A 95 kg battery slides along the floor of a vehicle until its back nears a steel cross wall, 5 mm thick. Its front is then bolted; its rear must not jump on bumps. Two of these parts, at 100 mm to each side of the middle, hold it down. Needed: 200 a year.
- The battery's rear ear is 5 thick, 320 wide and 25 long, and ends 3.5 from the wall. Behind it the battery's body stands 28.5 from the wall.
- The ear must slide in freely, also when it arrives a few millimetres high, with nobody able to see or reach it.
- Upward load: 233 N on each, from a bump of 1 g beyond the battery's weight.
- The height above the ear must come out right without measuring. Openings may be cut in the wall.

Nobody can guide the ear home, so the stop does it. Its underside is a flat land with a ramp at the tip, rising 5 mm over the last 12, which presses a high ear down as the battery slides in. The land sits 1 mm above the ear and covers about 8 mm of it. The stop reaches 26 from the wall, 2.5 short of the battery's body.

It is a flat piece of 6 mm S355, laser-cut and welded on. A tab 12 high and 5 long enters a slot in the wall, so the laser sets the height and not the welder. The outline is the same above and below, so it can't be fitted upside down.

Strength is no issue: 233 N at the tip gives 6 N m, and 11 MPa in the 24 x 6 root.

The model, in FreeCAD:

```python
"""Battery stop. The battery's rear ear slides under two of these."""

import math
import FreeCAD as App
import Part
from FreeCAD import Vector

TUB_T = 5
PLATE_T = 6
HOLD_H = 24
HOLD_TAB = 12
HOLD_RAMP = (12, 5)
BATTERY_STOP_L = 26


def outline(*corners):
    """A face through corners (x, y) or (x, y, radius)."""
    points, ends, edges = [Vector(c[0], c[1], 0) for c in corners], [], []
    for k, corner in enumerate(corners):
        here, radius = points[k], corner[2] if len(corner) > 2 else 0
        back = (points[k - 1] - here).normalize()
        on = (points[(k + 1) % len(points)] - here).normalize()
        half = back.getAngle(on) / 2
        start = here + back * (radius / math.tan(half))
        end = here + on * (radius / math.tan(half))
        middle = here + (back + on).normalize() * (radius / math.sin(half) - radius) if radius else None
        ends.append((start, middle, end))
    for k, (start, middle, end) in enumerate(ends):
        if middle:
            edges.append(Part.Arc(start, middle, end).toShape())
        following = ends[(k + 1) % len(ends)][0]
        if (following - end).Length > 1e-6:
            edges.append(Part.LineSegment(end, following).toShape())
    return Part.Face(Part.Wire(edges))


reach = BATTERY_STOP_L

(ramp, rise), low, high = HOLD_RAMP, (HOLD_H - HOLD_TAB) / 2, (HOLD_H + HOLD_TAB) / 2
nose = [(reach - ramp, 0, 10), (reach, rise, 3), (reach, HOLD_H - rise, 3), (reach - ramp, HOLD_H, 10)]
profile = outline((0, 0), *nose, (0, HOLD_H), (0, high), (-TUB_T, high), (-TUB_T, low), (0, low))
stop = profile.translated(Vector(0, 0, -PLATE_T / 2)).extrude(Vector(0, 0, PLATE_T))

result = stop
Part.show(result)
```
